This is the fixed half of the joint at which a spraying drone's arm folds sideways through 113°; it sits on the end of a 40 mm carbon tube and meets the swinging half at a flat face. From that face and the tube's axis: a vertical 5 × 24 mm pin lies in the plane of the face, 17.5 mm to one side, and holds a 10 mm tongue with a 1.5 mm washer on each side, squeezed to 1.25 mm. The tube ends 12 mm behind the face, and a 4.1 mm hole in its top, 38 mm behind the face, takes a 4 mm pin. A lock sleeve with a 48.4 mm bore pulls on a 45° cone that starts 20 mm behind the face, and must slide back over everything behind it with a 44.3 mm bore; a 6 mm hose, two 4.4 mm wires and a 3 mm lead pass through the middle in a liner, full thrust bends the joint with 56 N·m, spray reaches it, and 4,000 are needed a year.

Nearly every working surface is round about the tube's axis, so the fork is turned from 6061-T6, then milled for the knuckle and anodised.

The nose is 48 mm in diameter. Its face takes the push of the swinging half, and the 45° cone behind it takes the sleeve's pull and centres the sleeve. Behind the cone the body drops to 44 mm, so the sleeve slides back over it.

The tube is bonded into a 40.2 mm socket, 36 mm deep, with 0.1 mm all round for adhesive. A 4.1 mm cross hole takes a pin that sets its angle.

The tongue and two washers need 10 + 2 × 1.25 = 12.5 mm, which is the slot's width. That leaves two lugs of 5.75 mm within the pin's 24 mm. Their hole is reamed to 4.97 mm, so the pin stays in the fork. The notches are 9.8 mm deep, with 3.5 mm corners for the cutter. A 23 mm bore takes the liner and lines.

The model, in CadQuery:

```python
"""Fold fork. Its face lies at z = 0 and the tube runs from it toward -Z; the pin lies along X, which points down on the drone."""

import cadquery as cq

KEY_HOLE = 4.1
TUBE_PIN_AT = 38
HALF_L = 48
NOSE_D = 48
NOSE_FLOOR = 12
NOSE_BORE = 23
SOCKET_D = 44
SOCKET_BORE = 40.2
SHOULDER_AT = 20
PIN_D, PIN_Y, PIN_L, KNUCKLE_R, NOTCH_DEPTH, NOTCH_R = 5, 17.5, 24, 6, 9.8, 3.5
FORK_GAP = 12.5
FORK_BACK = 11

SOCKET_END = [(SOCKET_D / 2, 3 - HALF_L), (SOCKET_D / 2 - 0.9, -HALF_L)]
cone_z = lambda r: r - NOSE_D / 2 - SHOULDER_AT
ROOT_OUTSIDE = [(NOSE_D / 2, -SHOULDER_AT), (SOCKET_D / 2, cone_z(SOCKET_D / 2)), *SOCKET_END]
FORK_NOTCHES = [(-FORK_GAP / 2, FORK_GAP / 2, 0), (PIN_L / 2, NOSE_D, FORK_BACK), (-NOSE_D, -PIN_L / 2, FORK_BACK)]

socket = [(SOCKET_BORE / 2 + 0.5, -HALF_L), (SOCKET_BORE / 2, 0.5 - HALF_L), (SOCKET_BORE / 2, -NOSE_FLOOR), (NOSE_BORE / 2, -NOSE_FLOOR)]
body = (
    cq.Workplane("XZ")
    .polyline([(NOSE_BORE / 2, 0), (NOSE_D / 2, 0), *ROOT_OUTSIDE, *socket])
    .close()
    .revolve(360, (0, 0, 0), (0, 1, 0))
)
knuckle = (
    cq.Workplane("YZ")
    .center(PIN_Y, 0)
    .circle(KNUCKLE_R)
    .extrude(NOSE_D, both=True)
    .intersect(cq.Workplane("XY").cylinder(NOSE_D, NOSE_D / 2 - 0.02))
)
half = knuckle.union(body)

for x0, x1, back in FORK_NOTCHES:
    notch = (
        cq.Workplane("XY")
        .box(x1 - x0, NOSE_D - back, NOSE_D, centered=False)
        .edges("|Z")
        .fillet(NOTCH_R)
        .translate((x0, back, -NOTCH_DEPTH))
    )
    half = half.cut(notch)

pin_hole = cq.Workplane("YZ").center(PIN_Y, 0).circle((PIN_D - 0.03) / 2).extrude(PIN_L / 2 + 1, both=True)
tube_pin_hole = cq.Workplane("YZ", origin=(0, 0, -TUBE_PIN_AT)).circle(KEY_HOLE / 2).extrude(-SOCKET_D / 2 - 1)

result = half.cut(pin_hole).cut(tube_pin_hole)
```
